This bottom shell of a 56 mm square robot controller, which children pin to brick models indoors, holds a 42 x 34 x 5 mm cell centred at x -2.9 and a 51.8 mm square board, cut out at its corners round the spigots, 8 mm up, measured from the middle of the shell's underside with the front at -y. Under the board hang 4.8 mm high sockets that open through the walls, 9.9 mm wide at right (y -12.4, 0, 12.4) and front (x 7.3) and 5.9 mm wide at front (x -9.3, -2), and 0.5 mm lead ends at x 15 and 17, y 21.4. Brick pins of 4.8 mm enter front and rear at x ±16, 4 mm up, and must not reach the cell; the next shell lands 8 mm up along the sides and 9.6 mm up in the corners, from 20.4 mm outward, with 4 mm spigots down to 7.4 mm around 2 mm screws at x, y ±24.5; 20,000 a year.

Pins, sockets and cell share 8 mm of height, so the walls between them do most of the work. The shell is moulded in ABS, about 1.7 mm thick at the sides and 1.5 mm at the floor, with slides for the pin holes and corner grooves.

- **Pins:** 4.9 mm bores grip over about 6 mm, and a 5.5 mm wide pocket behind each lets the lip spring open.
- **Cell:** a guard about 1.1 mm thick rises to the board and closes the cell off from pins and sockets, with 0.4 mm of play. Two low ribs stop it on the left.
- **Sockets:** the notches are open at the top, so the board drops in. The front posts are only 1 mm wide, so 3.6 mm deep ribs back them and carry the board.
- **Leads:** a 3.6 mm wide slot in the rear right tube's crown clears the lead ends.
- **Screws:** heads sink 5.6 mm into 4.5 mm wells, under 1.6 mm of plastic. Above that, 4.2 mm seats take the spigots.

The part in build123d (millimetres):

```python
"""Base."""

from math import radians, tan
from build123d import *

GRID = 8
WIDTH, HEIGHT, CORNER_R = 7 * GRID, 31, 3
HALF = WIDTH / 2
WALL = 1.8
INSIDE = HALF - WALL
FLOOR = 1.5
DRAFT = 0.5
BOTTOM_EDGE_R = 0.5
FLOOR_R = 0.7
LOWER_Z = GRID
MIDDLE_Z = 2 * GRID
BOARD_T = 1.6
SEAM_SPAN, SEAM_R, EAR_H = 40.8, 0.5, 1.6  # each shell's skirt drops between the corner ears of the one below
WIDEST_Z = MIDDLE_Z + EAR_H  # from here down, one draft runs through the next shell and this one
GROOVE_Z, GROOVE_H, GROOVE_DEPTH, GROOVE_FROM = 7.3, 1, 0.7, 21.4
RIB_T = 1
MULLION_T, MULLION_REACH = 1.15, 3.6  # ribs behind the posts between the sockets
SCREW_AT = 24.5
SCREW_SEAT_Z = 5.6
HEAD_BORE = 4.5
SCREW_HOLE = 2.3
COLUMN_R = 3.2
SPIGOT_D = 4
SPIGOT_H = 0.6
SPIGOT_PLAY = 0.1
PIN_X, PIN_Z = 2 * GRID, GRID / 2
PIN_BORE, PIN_COLLAR_D, PIN_COLLAR_DEPTH = 4.9, 6.2, 0.8
PIN_GRIP, PIN_WALL, PIN_RELIEF = 7, 1, 0.3
LIP_ROOM, LIP_POCKET_TOP, GUARD_T = 5.5, 5.2, 1.2
CROWN_SLOT_W, CROWN_SLOT_L, CROWN_SLOT_TO = 3.6, 2, 22.4  # in the rear right tube
PH_PITCH = 2
OPENING_H, OPENING_PLAY = 5.2, 0.2
SIDE_PITCH = 12.4
SIDE_PORTS_Y = (-SIDE_PITCH, 0, SIDE_PITCH)
MOTOR_PORTS_X, FRONT_PORT_X = (-9.3, -2), 7.3
CELL_L = 42
CELL_W = 34
CELL_X = -2.9
CELL_PLAY, CELL_CORNER_R, CELL_RIB_H, CELL_RIB_Y = 0.4, 1, 2.5, 14
ON_EDGE = (Align.CENTER, Align.MIN)


def ph_width(ways):
    return (ways - 1) * PH_PITCH + 3.9


def level(z):
    return Plane.XY.offset(z)


def front(y):
    """A plane for sketches on the front wall; it looks outward."""
    return Plane.XZ.offset(-y)


def screw_places():
    return GridLocations(2 * SCREW_AT, 2 * SCREW_AT, 2, 2)


def screw_circles(diameter):
    with BuildSketch() as circles:
        with screw_places():
            Circle(diameter / 2)
    return circles.sketch


def outline(inset=0.0):
    """The plan of the case, drawn in by inset."""
    with BuildSketch() as plan:
        RectangleRounded(WIDTH - 2 * inset, WIDTH - 2 * inset, CORNER_R - inset)
    return plan.sketch


def hanging(plan, top, bottom):
    """A plan extruded downward from top to bottom, narrowing by the draft."""
    with BuildPart() as prism:
        extrude(plan, top - bottom, taper=DRAFT)
        mirror(about=level(top / 2), mode=Mode.REPLACE)
    return prism.part


def lower_skin(bottom, top):
    """The outside of this shell and the next between two heights."""
    with BuildPart() as skin:
        add(hanging(outline(), WIDEST_Z, bottom))
        if top < WIDEST_Z:
            split(bisect_by=level(top), keep=Keep.BOTTOM)
    return skin.part


def rooted(plan, height):
    """Walls that rise from the base's floor, with a radius at their roots."""
    with BuildPart() as walls:
        with BuildSketch(level(FLOOR)):
            Rectangle(2 * WIDTH, 2 * WIDTH)
        extrude(amount=-FLOOR / 2)
        extrude(level(FLOOR) * plan, height, taper=DRAFT)
        fillet(walls.edges().filter_by_position(Axis.Z, FLOOR - 0.01, FLOOR + 0.01).filter_by(lambda edge: edge.center().length < WIDTH), FLOOR_R)
        extrude(outline(WALL / 2), HEIGHT, mode=Mode.INTERSECT)
    return walls.part


def columns(radius):
    """Four corner columns, round about their screws and running into the walls."""
    side = HALF - WALL * 0.6 - SCREW_AT + radius
    with BuildSketch() as one:
        with Locations((SCREW_AT - radius, SCREW_AT - radius)):
            Rectangle(side, side, align=Align.MIN)
        fillet(one.vertices().sort_by_distance((0, 0, 0))[0], radius)
    with BuildSketch() as four:
        with PolarLocations(0, 4):
            add(one.sketch)
    return four.sketch


def seam_bars(z, span):
    """Two crossed bars from z upward, which blend out over the ears: the room for a skirt, or the skirt itself."""
    with BuildPart() as bars:
        with BuildSketch(Plane.XZ, Plane.YZ) as section:
            with Locations((0, z)):
                Rectangle(span, EAR_H, align=ON_EDGE)
            with Locations((0, z + EAR_H)):
                Rectangle(2 * WIDTH, BOARD_T, align=ON_EDGE)
            fillet(section.vertices().filter_by_position(Axis.X, -HALF, HALF), SEAM_R)
        extrude(amount=WIDTH, both=True)
    return bars.part


def port_notches(z):
    """Notches, open upward, for the six sockets that hang under the board at z."""
    with BuildSketch() as notches:
        with Locations([(HALF, y) for y in SIDE_PORTS_Y]):
            Rectangle(2 * WALL + 1, ph_width(4) + 2 * OPENING_PLAY)
        with Locations([(x, -HALF) for x in MOTOR_PORTS_X]):
            Rectangle(ph_width(2) + 2 * OPENING_PLAY, 2 * WALL + 1)
        with Locations((FRONT_PORT_X, -HALF)):
            Rectangle(ph_width(4) + 2 * OPENING_PLAY, 2 * WALL + 1)
    return hanging(notches.sketch, z + 1, z - OPENING_H)


def mullion_ribs():
    """Ribs that stiffen the slender posts between the sockets and carry the board there."""
    half_pitch = (MOTOR_PORTS_X[1] - MOTOR_PORTS_X[0]) / 2
    with BuildSketch() as ribs:
        with Locations((INSIDE, -SIDE_PITCH / 2), (INSIDE, SIDE_PITCH / 2)):
            Rectangle(2 * MULLION_REACH, MULLION_T)
        with Locations([(x + half_pitch, -INSIDE) for x in MOTOR_PORTS_X]):
            Rectangle(MULLION_T, 2 * MULLION_REACH)
        add(outline(WALL / 2), mode=Mode.INTERSECT)
    return ribs.sketch


def spigot_seats(top, bottom):
    return hanging(screw_circles(SPIGOT_D + 2 * SPIGOT_PLAY), top, bottom)


def pin_holes():
    with BuildPart() as holes:
        for diameter, depth in ((PIN_BORE, PIN_GRIP), (PIN_COLLAR_D, PIN_COLLAR_DEPTH + (WIDEST_Z - PIN_Z) * tan(radians(DRAFT)))):
            with BuildSketch(front(-HALF)):
                with Locations((-PIN_X, PIN_Z), (PIN_X, PIN_Z)):
                    Circle(diameter / 2)
            extrude(amount=-depth)
        mirror(about=Plane.XZ)
    return holes.part


def screw_wells():
    with BuildPart() as wells:
        extrude(screw_circles(HEAD_BORE), SCREW_SEAT_Z, taper=DRAFT)
    return wells.part


top = LOWER_Z + EAR_H
tube_w, tube_end = PIN_BORE + 2 * PIN_WALL, HALF - PIN_GRIP
with BuildPart() as base:
    add(lower_skin(0, top))
    fillet(base.edges().group_by(Axis.Z)[0], BOTTOM_EDGE_R)
    add(hanging(outline(WALL), top, FLOOR), mode=Mode.SUBTRACT)
    fillet(base.faces().filter_by(Plane.XY).sort_by(Axis.Z)[1].edges(), FLOOR_R)
    add(seam_bars(LOWER_Z, SEAM_SPAN), mode=Mode.SUBTRACT)
    extrude(level(FLOOR) * columns(COLUMN_R), LOWER_Z - FLOOR, taper=DRAFT)
    extrude(level(FLOOR) * mullion_ribs(), LOWER_Z - FLOOR, taper=DRAFT)

    # Tubes behind the pin holes; a rib on each carries the lower board
    with BuildPart() as tubes:
        with BuildSketch(level(FLOOR)):
            with GridLocations(2 * PIN_X, tube_end + INSIDE + 0.5, 2, 2):
                Rectangle(tube_w, INSIDE + 0.5 - tube_end)
        extrude(amount=PIN_Z + tube_w / 2 - FLOOR, taper=DRAFT)
        fillet(tubes.edges().filter_by(Axis.Y).group_by(Axis.Z)[-1], tube_w / 2 - 0.2)
        with BuildSketch(level(LOWER_Z)):
            with GridLocations(2 * PIN_X, 2 * INSIDE - 3, 2, 2):
                Rectangle(1.4, 3.6)
        extrude(amount=-1)

    # A guard up to the board shuts the cell off from pin holes and sockets
    bay = CELL_W / 2 + CELL_PLAY
    guard = bay + GUARD_T
    left, right = CELL_X - CELL_L / 2 - CELL_PLAY, CELL_X + CELL_L / 2 + CELL_PLAY
    with BuildSketch(mode=Mode.PRIVATE) as fence:
        with Locations((-HALF, 0)):
            Rectangle(right + GUARD_T + HALF, 2 * guard, align=(Align.MIN, Align.CENTER))
            Rectangle(right + HALF, 2 * bay, align=(Align.MIN, Align.CENTER), mode=Mode.SUBTRACT)
        fillet(fence.vertices().filter_by_position(Axis.X, 0, HALF), CELL_CORNER_R)
    add(rooted(fence.sketch, LOWER_Z - FLOOR))

    # A pocket behind each tube lets the pin's lip spring open
    with BuildSketch(level(FLOOR)):
        with GridLocations(2 * PIN_X, guard + tube_end, 2, 2):
            Rectangle(LIP_ROOM + 2 * PIN_WALL, tube_end + 0.6 - guard)
    extrude(amount=LIP_POCKET_TOP - FLOOR, taper=DRAFT)
    with BuildSketch(mode=Mode.PRIVATE) as pockets:
        with GridLocations(2 * PIN_X, guard + tube_end, 2, 2):
            Rectangle(LIP_ROOM, tube_end + 0.2 - guard)
    add(hanging(pockets.sketch, LOWER_Z, FLOOR - PIN_RELIEF), mode=Mode.SUBTRACT)
    add(pin_holes(), mode=Mode.SUBTRACT)

    # A slot through the crown of the rear right tube clears the lead ends under the board
    with BuildSketch(mode=Mode.PRIVATE) as slot:
        with Locations((PIN_X, CROWN_SLOT_TO)):
            Rectangle(CROWN_SLOT_W, CROWN_SLOT_L, align=(Align.CENTER, Align.MAX))
    add(hanging(slot.sketch, LOWER_Z, PIN_Z), mode=Mode.SUBTRACT)

    # Two ribs stop the cell on the left
    with BuildSketch(level(FLOOR)):
        with Locations((left, -CELL_RIB_Y), (left, CELL_RIB_Y)):
            Rectangle(left + HALF - WALL / 2, RIB_T, align=(Align.MAX, Align.CENTER))
    extrude(amount=CELL_RIB_H, taper=DRAFT)

    with BuildSketch(level(GROOVE_Z)):
        with GridLocations(GROOVE_FROM * 2 + GRID, GROOVE_FROM * 2 + GRID, 2, 2):
            Rectangle(GRID, GRID)
        add(outline(GROOVE_DEPTH), mode=Mode.SUBTRACT)
    extrude(amount=GROOVE_H / 2, both=True, mode=Mode.SUBTRACT)
    add(port_notches(LOWER_Z), mode=Mode.SUBTRACT)

    add(spigot_seats(top, LOWER_Z - SPIGOT_H - 2 * SPIGOT_PLAY), mode=Mode.SUBTRACT)
    add(screw_wells(), mode=Mode.SUBTRACT)
    with screw_places():
        Hole(SCREW_HOLE / 2)

result = base.part
```
